- Covers the top and sides of a moving gripper arm, so that nobody touches the motor, belt or wires.
- Datum: arm underside, its centre line, and the wrist axis for lengths (positive towards the tower).
- Arm: 12 mm thick. Its head is 63 mm wide and starts at -22; its neck is 22 mm wide.
- Motor on the head: 28 mm square with 2 mm chamfers, 7.9 mm off centre, its top at 37 mm. It slides 0.7 mm either way to tighten the belt. Wires pass beside it.
- Belt and pulleys: under the head, from 2 to 17 mm below the datum.
- Threads for M3 in the arm's top face: at 30 on the centre line, and at 62, 7 mm to either side.
- A gripper turns below; its top is 18 mm under the datum. A screw head on it stands 3 mm higher and passes under the cover's front.
- The tower's cover begins at 82. Wires enter from there.
- Load: handling. Wiped with 70% ethanol.
- 400 a year; tooling money is short.

I make this as a painted ABS hood that lifts straight off the arm. That is also the way the mould opens, so the sides have 1 degree of draft and no side cores are needed.

The wall is 2.5 mm throughout. Over the head the top stands at 46 mm, which leaves 6.5 mm above the motor. Behind the motor it drops to a neck with its top at 27 mm. The skirt ends 14 mm below the arm: it hides most of the belt and stays 4 mm above the turning gripper.

The motor's rear corner sets the place of the step behind it. The step is an arc about a point at -40 on the centre line. The corner reaches 57.6 mm from that point, and 57.8 mm once the motor has slid 0.7 mm to tighten the belt. Level with the motor's top, the step's inside has a radius of 58.9 mm, which leaves 1.1 mm. A step 1.5 mm further from the tower would have only 57.4 mm there and hit the motor. The radius at the step's foot is 3 mm, which keeps it 1.4 mm off the screw head at 30.

The neck stops at 78, short of the tower, and its end is open for the wires.

Three bosses stand on the arm's top face, so the countersunk M3 x 20 screws clamp through solid plastic and don't pull the roof down. They reach 5 mm into the arm. The edges along the top are rounded. The lower edge also has a notch at the front and one on each side. The front one clears the gripper's screw head by 9 mm.

The cover doesn't keep every finger off the belt: the underside is open, and the front notch ends only 6 mm below the arm. The motor's 0.06 Nm on a pulley of 5.1 mm radius pulls the belt with 12 N at most, which can pinch but not injure. The manual must say to switch off before reaching under the arm.

The part in CadQuery (millimetres):

```python
"""Arm cover. Heights count from its lower edge, 14 mm below the arm's underside."""

import math

import cadquery as cq

DRAFT = 1
ARM_T = 12
HOOD_Y, HOOD_Z, HOOD_T, HOOD_H, NECK_H, HOOD_SCREWS = 36.5, -14, 2.5, 60, 41, [(30, 0), (62, -7), (62, 7)]


def outline(*corners, inset=0):
    """A polygon sketch; a corner's third number is its radius."""
    face = cq.Face.makeFromWires(cq.Wire.makePolygon([cq.Vector(c[0], c[1], 0) for c in corners], close=True))
    for x, y, r in (c for c in corners if c[2:] and c[2]):
        corner = min(face.Vertices(), key=lambda v: (v.Center() - cq.Vector(x, y, 0)).Length)
        face = face.fillet2D(r, [corner])
    wire = face.outerWire()
    if inset:
        wire = wire.offset2D(-inset)[0]
    return cq.Sketch().face(wire)


def mirrored(*half, flip=(1, -1)):
    """Corners, followed by their mirror images."""
    return [*half, *[(c[0] * flip[0], c[1] * flip[1], *c[2:]) for c in half[::-1]]]


def hood_shape(inset=0):
    """The arm cover's skin, or its room: a head that sweeps down and in to a neck."""
    plan = outline(
        *mirrored((-29, -HOOD_Y, 11), (27, -HOOD_Y, 24), (48, -16, 12), (78 + 3 * inset, -16)),
        inset=inset,
    )
    # the step clears the motor's rear corner by 1.1, and its foot the screw head at 30
    side = outline(
        (-40, -9), (99, -9), (99, NECK_H), (22.5, NECK_H, 3), (20.5, HOOD_H, 9), (-40, HOOD_H),
        inset=inset,
    )
    sweep = cq.Workplane("XZ").placeSketch(side).revolve(360, (-40, 0, 0), (-40, 1, 0))
    shape = cq.Workplane("XY").placeSketch(plan).extrude(HOOD_H + 1, taper=DRAFT).intersect(sweep)
    flanks = shape.faces().filter(lambda f: abs(f.normalAt().z) < 0.05 and f.normalAt().x < 0.99)
    rims = flanks.edges().filter(lambda e: e.BoundingBox().zmin > 1)
    return rims.fillet(5.5 - inset)


cover = hood_shape().cut(hood_shape(HOOD_T))
cover = cover.cut(
    cq.Workplane("YZ", origin=(-20, 0, 0))
    .placeSketch(outline(*mirrored((32, -1), (27, 8, 5), flip=(-1, 1))))
    .extrude(-12)
)
cover = cover.cut(
    cq.Workplane("XZ")
    .placeSketch(outline((49, -1), (62, -1), (61.5, 6, 1), (49.5, 6, 1)))
    .extrude(30, both=True)
)
cover = cover.union(
    cq.Workplane("XY", origin=(0, 0, ARM_T - HOOD_Z))
    .pushPoints(HOOD_SCREWS)
    .circle(3.4)
    .extrude(NECK_H - ARM_T + HOOD_Z - 1, taper=-DRAFT)
)
cover = (
    cover.copyWorkplane(cq.Workplane("XY", origin=(0, 0, NECK_H)))
    .pushPoints(HOOD_SCREWS)
    .cskHole(3.4, 6.7, 90, depth=HOOD_T)
)
# the screws' clearance holes widen downwards
cover = cover.cut(
    cq.Workplane("XY", origin=(0, 0, NECK_H - HOOD_T - 15))
    .pushPoints(HOOD_SCREWS)
    .circle(1.7 + 15 * math.tan(math.radians(0.6)))
    .extrude(15, taper=0.6)
)

result = cover
```
